A small door in a floor sweeper's left flank gives access to its switches. Datum is its upright hinge axis at the lower pivot's seat. Pivots of 5 mm stand at heights 0 and 228.5 mm. The opening runs from 12 mm ahead of the axis to 280 mm behind it, over the same height, and the skin's outer face is 9 mm outboard. A frame post lies behind the skin from 265 mm on. The door must stop at 100 degrees against a 5 mm peg, 25 mm behind the axis and 16 mm inboard. An M16 latch sits at 231 mm behind and 95 mm up. A camera pod has 3.5 mm screws at (98, 101) and (165, 47) and a 12 mm cable bush at (125, 77). Opened by hand, dry dust, 300 a year.

The door needs two pivot eyes and a stop, and a bent sheet can provide all of them without added parts. It is 1.5 mm DC01 steel, laser-cut, bent twice and powder coated.

The top and bottom edges turn inward by 18 mm. These flanges carry the 5.2 mm pivot holes and stiffen the face. They end 5 mm before the post, and from there the plain sheet lies flat on it, so the post backs the latch side.

The lower flange grows a finger that reaches 35 mm from the axis and meets the peg at 100 degrees. A 50 N push at the open door's free edge, 279 mm out, puts about 480 N on the peg at 29 mm. In a finger 10 mm wide all along, that would give about 380 MPa at the root, 20 mm further in, where DC01 can yield from 140 MPa. So the finger is widened on the peg's side to 20 mm from the flange's inner edge out to 9 mm from the axis, then tapers to 10 mm at 22 mm from the axis, short of the peg; the stress is about 96 MPa at the root and 135 MPa where the taper ends.

The front edge is 9 mm ahead of the axis. As the door turns, its corner swings on a 12.7 mm radius, but where it passes the skin's inner face it is only 10.3 mm ahead, so the opening's edge at 12 mm stays clear.

The model, in build123d:

```python
"""Hatch. The origin lies on the floor under the sweeper's main axle, with x aft, y to the right and z up;
the hinge axis at the lower pivot's seat is at (410, -316, 731)."""

import math
from build123d import *

HALF = 325  # half the body's width
TAIL_X = 780
SKIN = 1.5  # sheet panels
GAP = 1  # seam between panels
CORNER_X = 690
HATCH_X, HATCH_Z0, HATCH_Z1 = 398, 731, 959.5
HATCH_PIN_X, HATCH_PIN_Y, HATCH_LATCH = 410, -316, (641, 826)
DOOR_LATCH = (-203, 800)
HATCH_OPEN = 100
TUBE = 25
REAR_POST_X = 700
CABLE_HOLE = 12
SIDES = -1, 1  # left, right
UP = (0, 0, 1)
DOWN = (0, 0, -1)
LEFT = (0, -1, 0)
RIGHT = (0, 1, 0)
AFT = (1, 0, 0)
MAX = (Align.CENTER, Align.CENTER, Align.MAX)


def sin(a):
    return math.sin(math.radians(a))


def cos(a):
    return math.cos(math.radians(a))


def outline(*corners):
    """A face through corners (u, v) or (u, v, radius)."""
    face = Face(Wire.make_polygon([c[:2] for c in corners]))
    for c in corners:
        if len(c) > 2:
            face = face.fillet_2d(c[2], [min(face.vertices(), key=lambda v: math.dist((v.X, v.Y), c[:2]))])
    return face if face.normal_at().Z > 0 else -face


def end_plane(x):
    """Sketches read (y, z); they extrude toward +x."""
    return Plane((x, 0, 0), (0, 1, 0), (1, 0, 0))


def bent(t, *line):
    """The section of a sheet that lies to the left of a line; its bends are (u, v, inner radius)."""
    points = [Vector(p[:2]) for p in line]
    lefts = [Vector(a.Y - b.Y, b.X - a.X).normalized() for a, b in zip(points, points[1:])]
    near, far = [], []
    for p, given, a, b in zip(points, line, [lefts[0], *lefts], [*lefts, lefts[-1]]):
        q = p + (a + b) * (t / (1 + a.dot(b)))
        outer = t * (a.cross(b).Z > 0)
        near.append((p.X, p.Y, *(r + outer for r in given[2:])))
        far.append((q.X, q.Y, *(r + t - outer for r in given[2:])))
    return outline(*near, *far[::-1])


def link(a, ra, b, rb):
    """Two circles and the tangents between them."""
    a, b = Vector(a), Vector(b)
    along = (b - a).normalized()
    turn = math.degrees(math.acos((ra - rb) / (b - a).length))
    p, q = along.rotate(Axis.Z, turn), along.rotate(Axis.Z, -turn)
    return Face(Wire([Edge.make_three_point_arc(a + p * ra, a - along * ra, a + q * ra), Edge.make_line(a + q * ra, b + q * rb),
                      Edge.make_three_point_arc(b + q * rb, b + along * rb, b + p * rb), Edge.make_line(b + p * rb, a + p * ra)]))


def slot(a, b, width):
    return link(a, width / 2, b, width / 2)


def toward(p, angle, length):
    """The point so far from p, in a sketch."""
    return p[0] + length * cos(angle), p[1] + length * sin(angle)


def facing(at, way, x=None):
    """A place whose z axis points that way."""
    return Plane(Vector(at), x or (RIGHT if abs(way[0]) > 0.9 else AFT), way).location


def bore(d, depth, places, before=0):
    """Holes that go in against each place's z axis."""
    with Locations(*[place * Pos(0, 0, before) for place in places]):
        Cylinder(d / 2, depth + before, align=MAX, mode=Mode.SUBTRACT)


def block(x0, x1, y0, y1, z0, z1, mode=Mode.ADD):
    with Locations(((x0 + x1) / 2, (y0 + y1) / 2, (z0 + z1) / 2)):
        Box(abs(x1 - x0), abs(y1 - y0), abs(z1 - z0), mode=mode)


LATCHES = [facing((HATCH_LATCH[0], -HALF, HATCH_LATCH[1]), LEFT), facing((TAIL_X, *DOOR_LATCH), AFT, LEFT)]
HATCH_PINS = [facing((HATCH_PIN_X, HATCH_PIN_Y, HATCH_Z0), UP), facing((HATCH_PIN_X, HATCH_PIN_Y, HATCH_Z1), DOWN)]
PEG_R, PEG_ANGLE, PEG_D, HATCH_FINGER_W, HATCH_ROOT_W = 30, 32, 5, 10, 20  # a finger on the hatch's lower flange meets a peg
POD_HOLES, POD_CABLE = ((508, 832), (575, 778)), (535, 808)
POD_SCREWS = [facing((x, s * (HALF - SKIN), z), (0, -s, 0)) for s in SIDES for x, z in POD_HOLES]
POD_CABLES = [facing((POD_CABLE[0], s * HALF, POD_CABLE[1]), (0, s, 0)) for s in SIDES]


def pod_holes(s):
    bore(4, 5, POD_SCREWS[2:] if s > 0 else POD_SCREWS[:2])
    bore(CABLE_HOLE, 5, [POD_CABLES[s > 0]])


x0, x1, z0, z1 = HATCH_X + 3, CORNER_X - GAP, HATCH_Z0 + 0.5, HATCH_Z1 - GAP
with BuildPart() as hatch:
    with BuildSketch(end_plane(x0)):
        add(bent(SKIN, (-HALF + 18, z1), (-HALF, z1, SKIN), (-HALF, z0, SKIN), (-HALF + 18, z0)))
    extrude(amount=REAR_POST_X - TUBE - 5 - x0)
    block(x0, x1, -HALF, -HALF + SKIN, z0 + 3.5, z1 - 3.5)  # lies on the rear post
    with BuildSketch(Plane.XY.offset(z0)):  # the finger that stops it
        pin, way = (HATCH_PIN_X, HATCH_PIN_Y), PEG_ANGLE + HATCH_OPEN + math.degrees(math.asin((HATCH_FINGER_W + PEG_D) / 2 / PEG_R))
        add(slot(pin, toward(pin, way, PEG_R), HATCH_FINGER_W))
        half = HATCH_FINGER_W / 2
        wide = HATCH_ROOT_W - half  # its root is wider on the peg's side, and tapers off short of the peg
        add(outline(pin, *[toward(toward(pin, way, along), way - 90, out) for along, out in ((-8, wide), (9, wide), (22, half))]))
    extrude(amount=SKIN)
    bore(5.2, 0, HATCH_PINS, 5)
    bore(16.5, 5, LATCHES[:1])
    pod_holes(-1)

result = hatch.part
```
